Two of the robot's motor wheels move up and down by 30 mm as a unit. Design the plate that carries them. Heights are above the rail with these wheels standing on it; x is from the middle.

The drum motors sit at x = ±202, height 70: 50 mm spigot, four M5 screws on a 72 mm circle. Vertical rods stand at x = ±298.5. Their guides bolt on at x = ±280, centred at heights 171 and 455, each with two M4 screws 15 mm apart. A link pushes down on a pin with a 20 mm seat at x = 0, height 475, with up to 1,000 N, or 4 kN if the lift jams.

Fixed motors fill the corners beyond x = ±267.5, and the screw heads on their ends stand out to x = ±265.3. Their tops come up to height 145 when our plate is lowered. The lift motor moves the plate at every change of direction, so keep it light. Indoor use, 500 a year.

All the interfaces lie in one plane, so a 6 mm plate of 6061-T6 does the job. It is laser cut, and the motor and pin seats are then bored and reamed true to each other.

Below 150 mm the plate is only 528 mm wide, which leaves 3.5 mm to the fixed motors at each side, and 1.3 mm to their screw heads. Above that step it widens to 575 mm to reach the guides. The guides stand 284 mm apart in height and keep the plate upright against the overhung motors.

Two windows, 190 x 210 mm, take out about 1.3 kg. Between them a strip 90 mm wide carries the link's push down toward the wheels. It would buckle at about π² x 69,000 x 1,620 / 210² = 25 kN, against 4 kN in a jam.

The top rises to a 40 mm wide peak round the pin. Guide screws are countersunk on the back. Outline and windows are broken by 0.4 mm, because fitters carry the plate by them.

CAD program (CadQuery, mm):

```python
"""Dividing plate. x is from the middle, y is the height above the rail, and z = 0 is the wheel side; the back is at z = -6."""

import math
import cadquery as cq

SILL_Z = 12
PLATE = 6  # thickness
EDGE_BREAK = 0.4  # on the outline and the windows
WHEEL_D = 140
AXLE_Z = WHEEL_D / 2
X_WHEEL_Y = 202
MOTOR_SEAT_D = 50
MOTOR_PCD = 72
GUIDE_SCREW_Y = 280
GUIDE_PITCH = 15
INNER_GUIDE_Z = (171, 455)
RAISE = 15
CARRIER_HALF = 287.5
DIVIDER_FOOT = 264
DIVIDER_STEP = 150
SHAFT_Z = 585
LINK = 110
PLATE_PIN = (0, SHAFT_Z + RAISE - LINK)
PLATE_PIN_SEAT = 20
PLATE_APEX = 20
BOTH = (-1, 1)
CORNERS = [(i, j) for j in BOTH for i in BOTH]
CLEARANCE = {3: 3.4, 4: 4.5, 5: 5.5, 6: 6.6}


def polar(r, degrees):
    return r * math.cos(math.radians(degrees)), r * math.sin(math.radians(degrees))


def pitch_circle(d, count, first=0, about=(0, 0)):
    return [(about[0] + x, about[1] + y) for x, y in (polar(d / 2, first + 360 * k / count) for k in range(count))]


def mirrored_outline(points):
    return points + [(-x, y) for x, y in points[::-1]]


def divider_blank():
    pin = PLATE_PIN[1] - RAISE
    outline = mirrored_outline([
        (DIVIDER_FOOT, SILL_Z - 2),
        (DIVIDER_FOOT, DIVIDER_STEP),
        (CARRIER_HALF, DIVIDER_STEP),
        (CARRIER_HALF, pin - 3),
        (2 * PLATE_APEX, pin - 3),
        (PLATE_APEX, pin + PLATE_APEX),
    ])
    windows = (
        cq.Workplane("XY")
        .pushPoints([(s * 140, 315) for s in BOTH])
        .rect(190, 210)
        .extrude(-PLATE)
        .edges("|Z")
        .fillet(25)
    )
    return (
        cq.Workplane("XY")
        .polyline(outline)
        .close()
        .extrude(-PLATE)
        .edges("|Z")
        .fillet(4)
        .cut(windows)
    )


wheels = [(s * X_WHEEL_Y, AXLE_Z) for s in BOTH]
motor_screws = [p for wheel in wheels for p in pitch_circle(MOTOR_PCD, 4, 45, wheel)]
guide_screws = [(i * GUIDE_SCREW_Y, z + j * GUIDE_PITCH / 2) for z in INNER_GUIDE_Z for i, j in CORNERS]

front = cq.Workplane("XY")
back = cq.Workplane(cq.Plane(origin=(0, 0, -PLATE), xDir=(-1, 0, 0), normal=(0, 0, -1)))

result = (
    divider_blank()
    .faces("|Z")
    .edges()
    .chamfer(EDGE_BREAK)
    # drive wheel places
    .copyWorkplane(front)
    .pushPoints(wheels)
    .hole(MOTOR_SEAT_D)
    .copyWorkplane(front)
    .pushPoints(motor_screws)
    .hole(CLEARANCE[5])
    # plate pin
    .copyWorkplane(front)
    .pushPoints([(0, PLATE_PIN[1] - RAISE)])
    .hole(PLATE_PIN_SEAT)
    # guide screws, countersunk from the back
    .copyWorkplane(back)
    .pushPoints(guide_screws)
    .cskHole(CLEARANCE[4], 9, 90)
)
```
